Each wheel of a robot base carries free-turning rollers round its rim. This part is the roller's axle, and 960 are needed a year.

Measured along the roller's axis from its middle:
- Two drawn-cup needle bearings without inner rings, for a 12 mm shaft, are centred 36 mm to each side. Their needles run directly on this part.
- Two aluminium wheel plates have 12 mm seats from 47.2 to 54 mm. One seat ends in a floor with an M6 thread on the axis. The other opens into a pocket 17 mm wide.
- The part must not turn or creep, and must come out from the pocket's side when a roller is changed.
- The floor loads the roller with about 3.1 kN in a hard stop, at any point up to 44 mm from its middle.

Needles need a hard, round track, so I take bearing steel tube, 100Cr6, saw it, harden it through and grind the outside to 11.99 mm. Soft steel would be marked by the needles.

It is 108 mm long and fills both seats. A 6.8 mm bore lets an M6 × 120 screw pass through, enter the threaded floor by 12 mm and draw the pin home. With the screw out, the way through the pocket is clear, but a plain pin would give nothing to pull: its end lies flush where the pocket begins, and the floor bars a push from behind. So the pocket end has an M8 thread 6 mm deep, cut before hardening, and a long M8 screw draws the pin out. The bore is M8's tapping size all through; 6.5 mm would pass the M6 screw, but is too tight for the tap. The M6 screw's 10 mm head bears on the 1 mm ring left round the thread, and the full thread stays inside the seat, clear of the worst bending.

The worst load sits at the roller's end. The near seat then takes 2.9 kN, and over the 14.6 mm to the bearing's centre this makes 42 N m. The hollow section has 152 mm³, so the stress is about 280 MPa, modest for hardened bearing steel. Both outer ends have a 0.3 mm chamfer to lead into seats and needles.

CAD program (CadQuery, mm):

```python
"""Roller pin."""

import cadquery as cq

NEEDLE = (12, 18, 16)
PIN_HALF = 54
PIN_BORE = 6.8  # passes the M6 screw, and is the tapping size for M8
PULL_THREAD = (8, 6)  # M8, and its depth
PIN_PLAY = 0.01
PIN_CHAMFER = 0.3


def make_roller_pin():
    """Hollow; its screw draws it onto the floor of its seat in the inner plate. A long M8 screw in the other end draws it out."""
    return (
        cq.Workplane("XY", origin=(0, 0, -PIN_HALF))
        .circle((NEEDLE[0] - PIN_PLAY) / 2)
        .extrude(2 * PIN_HALF)
        .faces("<Z or >Z")
        .edges()
        .chamfer(PIN_CHAMFER)
        .faces(">Z")
        .workplane(origin=(0, 0, PIN_HALF))
        .cboreHole(PIN_BORE, *PULL_THREAD)
    )


result = make_roller_pin()
```
